- 20 a year, for a cart that follows floor tape: the piece that carries the camera module and tilts in a fork.
- Datum: the tilt axis is y, x forward; the camera looks along −z.
- Fork: legs 36 mm apart inside. M3 screws enter from both sides on the axis and at x = 9.5. They are slackened and tightened whenever the tilt is set.
- Camera board: 24 x 25 x 1 mm, rear edge at x = −9.5, top face at z = −11. Its holes for 2 mm screws are at x = 0 and 12.5, y = ±10.5.
- A ribbon socket 2.5 mm high stands on the board along its rear 5.5 mm; the ribbon leaves to the rear.
- Fixed nuts hang 14.5 mm above the axis and their screws' tips 13 mm above it; the cradle tilts 45 degrees beneath them.
- Load: a few grams, and the pinch of the screws.

Screws that are turned at every adjustment would soon wear a thread in plastic, so each cheek has two 4 mm holes for brass M3 inserts. The cradle itself is sintered from PA12, which makes cheeks, floor and bosses in one piece.

The cheeks are 5 mm thick, for inserts 4 mm long, and stand 36 mm apart outside to fill the fork. Each is a 10 mm wide rounded bar from pivot to clamp hole, with 3 mm of plastic round the inserts. At full tilt it rises 11.7 mm and passes under the nuts.

A 3 mm floor joins the cheeks. Four bosses, 4 mm high, hold the board below it and clear the 2.5 mm ribbon socket. The floor starts at x = −5, so the ribbon's way to the rear stays open. Pilot holes of 1.6 mm run through bosses and floor, and the 2 mm screws cut their own thread; these are seldom undone.

CAD program (FreeCAD, mm):

```python
"""Camera cradle. The origin lies on the tilt axis; the camera looks along -z."""

import math

import FreeCAD as App
import Part
from FreeCAD import Vector

THIN = 2
ARM_W = 40
CLAMP_R = 9.5
CRADLE_W, CRADLE_T, CRADLE_DROP, EAR_D, EAR_T = ARM_W - 2 * THIN, 3, 7, 10, 5
CAMERA_DROP, CAMERA_HOLES = 11, [(x, y) for x in (0, 12.5) for y in (-10.5, 10.5)]  # 21 x 12.5
CAMERA_PILOT = 1.6

cradle = Part.makeBox(21, CRADLE_W - 2 * EAR_T, CRADLE_T,
                      Vector(-EAR_D / 2, -CRADLE_W / 2 + EAR_T, -CRADLE_DROP))

r = EAR_D / 2
d = r * math.sqrt(0.5)
cheeks = []
for y in (-CRADLE_W / 2, CRADLE_W / 2 - EAR_T):
    a = Vector(-r, y, 0)
    b = Vector(0, y, r)
    c = Vector(CLAMP_R, y, r)
    e = Vector(CLAMP_R + r, y, 0)
    outline = Part.Wire([
        Part.Arc(a, Vector(-d, y, d), b).toShape(),
        Part.LineSegment(b, c).toShape(),
        Part.Arc(c, Vector(CLAMP_R + d, y, d), e).toShape(),
        *Part.makePolygon([e, Vector(CLAMP_R + r, y, -CRADLE_DROP),
                           Vector(-r, y, -CRADLE_DROP), a]).Edges,
    ])
    cheek = Part.Face(outline).extrude(Vector(0, EAR_T, 0))
    for x in (0, CLAMP_R):
        cheek = cheek.cut(Part.makeCylinder(2, EAR_T, Vector(x, y, 0), Vector(0, 1, 0)))  # for M3 heat-set inserts
    cheeks.append(cheek)

posts = [Part.makeCylinder(2.4, CAMERA_DROP - CRADLE_DROP, Vector(x, y, -CAMERA_DROP))
         for x, y in CAMERA_HOLES]
pilots = [Part.makeCylinder(CAMERA_PILOT / 2, CAMERA_DROP - CRADLE_DROP + CRADLE_T, Vector(x, y, -CAMERA_DROP))
          for x, y in CAMERA_HOLES]
cradle = cradle.multiFuse(cheeks + posts).cut(pilots).removeSplitter()

result = cradle
Part.show(result)
```
